- Side member of a robot's forearm; one lies each side of the elbow and they meet a common block near the wrist.
- Datum: the elbow axis, with the forearm level.
- Elbow hub: a 27 mm end face with four M5 threads on an 18 mm circle, at 45 degrees to the forearm's length. It stands 1 mm proud of the fixed elbow housing.
- Wrist block: M4 threads 130 mm ahead, 13 above and 15 below. The block ends 136 mm ahead, and reaches 28 above and 21 below.
- A cover needs an M3 thread 27 mm ahead and 2 below.
- The lower cover's sides lie in line with the plates. Their top edge is 22 mm below; from 88 mm ahead it rises to a peak 13 below at 121, and at 123 it is back at 22.
- Load: 3 kg held 285 mm ahead. Only one hub is driven, with a 24 N m peak, so one plate may carry it all.
- Every gram here also loads the shoulder.
- 120 a year, for dry rooms.

One plate must pass the full 24 N m, so I size it alone. Cut from 3 mm 5052 and 42 mm high, it sees 24,000 / 814 = 29 MPa through the hub's screw holes. That leaves room for a 70 x 16 mm slot along the middle, which saves about 9 g; I estimate 40 MPa in the strips beside it.

Friction under the four M5 heads carries the torque. At 5 kN each and a coefficient of 0.15, they hold 4 x 5,000 x 0.15 x 0.009 = 27 N m. That's a small margin over the peak, so the screws need a torque wrench.

The plate is flat, so it keeps the hub's 1 mm gap to the elbow housing. Its end is rounded about the axis at 21 mm, and its lower edge steps up just behind the wrist block. The M3 thread is tapped in the sheet.

The part in build123d (millimetres):

```python
"""Forearm plate, drawn flat from the elbow axis: ahead is -x, up is +y."""

import math
from build123d import *

PLATE = 3  # the sheet's thickness
CLEAR = {2: 2.4, 2.5: 2.9, 3: 3.4, 4: 4.5, 5: 5.5, 6: 6.6}
Z = Vector(0, 0, 1)
DOWN = (Align.CENTER, Align.CENTER, Align.MAX)


def polar(circle, count, start=45):
    return [(circle / 2 * math.cos(a), circle / 2 * math.sin(a)) for a in (math.radians(start + 360 * k / count) for k in range(count))]


def on_z(z, points):
    return [(x, y, z) for x, y in points]


def drilled(mouths, d, depth, normal=Z):
    """Holes that start at the mouths, in a face that looks along normal."""
    with Locations(*[Plane(p, z_dir=normal).location for p in mouths]):
        Cylinder(d / 2, depth, align=DOWN, mode=Mode.SUBTRACT)


HUB_SCREWS = polar(18, 4)
CUFF_X = -136
CUFF_SCREWS = [(-130, 13), (-130, -15)]
PANEL_SCREW, FOREARM_R = (-27, -2), 21

r = FOREARM_R
with BuildPart() as plate:
    with BuildSketch():
        Polygon((0, r), (CUFF_X, r), (CUFF_X, -r), (-124, -r), (-122, -11), (-88, -r), (0, -r), align=None)
        Circle(r)
        with Locations((-74, 2)):
            SlotOverall(70, 16, mode=Mode.SUBTRACT)
    extrude(amount=PLATE)
    drilled(on_z(PLATE, HUB_SCREWS), CLEAR[5], PLATE)
    drilled(on_z(PLATE, CUFF_SCREWS), CLEAR[4], PLATE)
    drilled(on_z(PLATE, [PANEL_SCREW]), 3, PLATE)

result = plate.part
```
